Inside each end of a robot's hollow link arm, a Ø44 cable harness must be held as it enters or leaves through an opening. The seat is a flat pad with two M6 threads 28 mm apart, square to the harness. The harness passes midway between them, its centre 30 mm above the pad, and is tied with two 4.8 mm cable ties. Its four 10 mm and four 6.5 mm leads fill less than a third of its sleeve, so it can be pressed flat. The fitter reaches in only through the opening, straight down on the pad, and lays the harness in after the part is fixed. The opening's edge lies at least 40 mm along the harness from the screws, and its sides at least 58 mm either way. Allow for a pull of 50 N in any direction. Two go into each arm, 600 a year.

The harness has to be tied to something above it, because the space beneath is taken by the screws. I fold 4 mm S235 twice into a C: a foot on the pad, an upright at one side and a bridge over the harness. The open side lets the harness slide in after fitting. Between foot and bridge there is 48 mm for its 44, but over the screw heads only 42, and between the bridge's free end and the opening's side as little as 58 − 34 = 24 mm. So it doesn't go in round: the fitter presses it flat, two 10 mm leads wide, which takes 20 mm and the sleeve, and rounds it again under the bridge.

The bridge is set off along the harness and begins 10 mm past the screw line, so a key goes straight down onto the screws. It ends at 38 mm, inside the opening's edge.

Two pairs of slots in the bridge, 26 mm apart across the harness, take the ties. At its narrowest the upright is 22 × 4 mm; 50 N at 39 mm, the longest lever, stresses it to only 33 MPa. Laser-cut, deburred and painted.

The model, in OpenSCAD:

```openscad
// Harness clamp. z = 0 is the pad and y = 0 the line of the screws; the harness runs along y, with its middle at x = 24.

$fn = 96;

CLEAR = 6.6; // M6

TIE_SPAN = 26;
SHEET_T = 4;
CLAMP_H = 56;
CLAMP_W = 68;
CLAMP_SCREWS = [-14, 14];
CLAMP_TIES = [18, 30];

foot = CLAMP_W - 2 * SHEET_T - 10;
upright = CLAMP_H - 4 * SHEET_T;
bridge = CLAMP_W - 2 * SHEET_T;
y0 = 10;
y1 = 38;

// A leg's blank from x = 0, with round corners at its far end.
module blank(length, y0, y1, radius = 3) {
    hull() {
        translate([0, y0]) square([length - radius, y1 - y0]);
        for (y = [y0 + radius, y1 - radius])
            translate([length - radius, y]) circle(radius);
    }
}

// A right-angled bend, up from the end of a leg of this length.
module bend(length, y0, y1) {
    translate([length, 0, 2 * SHEET_T])
        rotate([90, 0, 0])
            rotate([0, 0, -90])
                rotate_extrude(angle = 90)
                    translate([SHEET_T, -y1]) square([SHEET_T, y1 - y0]);
}

// Places the next leg, past the bend at the end of a leg of this length.
module folded(length) {
    translate([length + 2 * SHEET_T, 0, 2 * SHEET_T])
        rotate([0, -90, 0])
            children();
}

module foot_leg() {
    linear_extrude(SHEET_T)
        difference() {
            translate([foot, 0]) mirror([1, 0]) blank(foot, -11, 11);
            for (x = CLAMP_SCREWS)
                translate([foot + 2 * SHEET_T - CLAMP_W / 2 + x, 0])
                    circle(d = CLEAR);
        }
}

module upright_leg() {
    linear_extrude(SHEET_T)
        polygon([[0, -11], [0, 11], [upright - 30, 11], [upright - 6, y1],
                 [upright, y1], [upright, y0], [upright - 20, -11]]);
}

module bridge_leg() {
    linear_extrude(SHEET_T)
        difference() {
            blank(bridge, y0, y1);
            // slots for the ties
            for (y = CLAMP_TIES, side = [-1, 1])
                translate([CLAMP_W / 2 - 2 * SHEET_T + side * TIE_SPAN / 2, y])
                    offset(r = 1) square([2, 4], center = true);
        }
}

union() {
    foot_leg();
    bend(foot, -11, 11);
    folded(foot) {
        upright_leg();
        bend(upright, y0, y1);
        folded(upright) bridge_leg();
    }
}
```
